Inside a closed plastic hull, a radio modem and its aerial need a soft mount without fasteners. It is built up from three equal slices, one behind the other; design the slice.

Heights are from the keel, seen from aft with starboard to the right. The modem is 84 wide, 40 high and 130 long, weighs 260 g, and is centred 80 up. The aerial, 10 in diameter and 82 long, stands upright 97 to port with its foot 47 up. The hull's inner face is about 7 up at the centre and rises outward in a V; the deck's inner face is a shallow arch that falls from about 148 to 142 over the length of the stack. The only way in is a round opening of 226 mm. Production is 150 boats, so 450 slices a year.

The opening sets the width. A slice 25 mm thick, passed in on edge, has √(226² − 25²) = 225 mm, so I make it 220 wide. That does not reach the hull's sides, so it locates by height instead: a V below, and a shallow arch above at about 144. As the deck falls aft, the stack wedges under it.

The modem's window is 82 × 38, 2 mm under size each way, and the aerial's slot is 80 × 8. Both grip by the foam's own squeeze. Three slices hold 75 of the modem's 130 mm.

Closed-cell foam takes up no water. Each slice is a flat outline routed from sheet, and all three are alike, although only one holds the aerial.

The model, in build123d:

```python
"""Modem liner."""

from build123d import *

FOAM_T, FOAM_GRIP = 25, 2
MODEM_Z = 60
MODEM = (130, 84, 40)
LINER_W = 220
AERIAL_Y = -97
AERIAL_Z = 47
AERIAL_D = 10
AERIAL_L = 82


def outline(corners):
    """A face through corners (x, y, radius)."""
    with BuildSketch() as face:
        turn = sum(a[0] * b[1] - a[1] * b[0] for a, b in zip(corners, corners[1:] + corners[:1]))
        Polygon(*[c[:2] for c in corners[::1 if turn > 0 else -1]], align=None)
        for x, y, *radius in corners:
            if any(radius):
                fillet(face.vertices().sort_by_distance((x, y, 0))[0], radius[0])
    return face.sketch


def liner_outline():
    """The stack wedges between keel and deck, with a window for the modem and a slot for the aerial."""
    half = LINER_W / 2
    with BuildSketch() as liner:
        add(outline([(0, 6, 20), (half, 29.5, 5), (half, 132, 5), (0, 151.5, 480), (-half, 132, 5), (-half, 29.5, 5)]))
        with Locations((0, MODEM_Z + MODEM[2] / 2)):
            RectangleRounded(MODEM[1] - FOAM_GRIP, MODEM[2] - FOAM_GRIP, 4, mode=Mode.SUBTRACT)
        with Locations((AERIAL_Y, AERIAL_Z + AERIAL_L / 2)):
            SlotOverall(AERIAL_L - FOAM_GRIP, AERIAL_D - FOAM_GRIP, rotation=90, mode=Mode.SUBTRACT)
    return liner.sketch


with BuildPart() as liner:
    extrude(liner_outline(), amount=FOAM_T)

result = liner.part
```
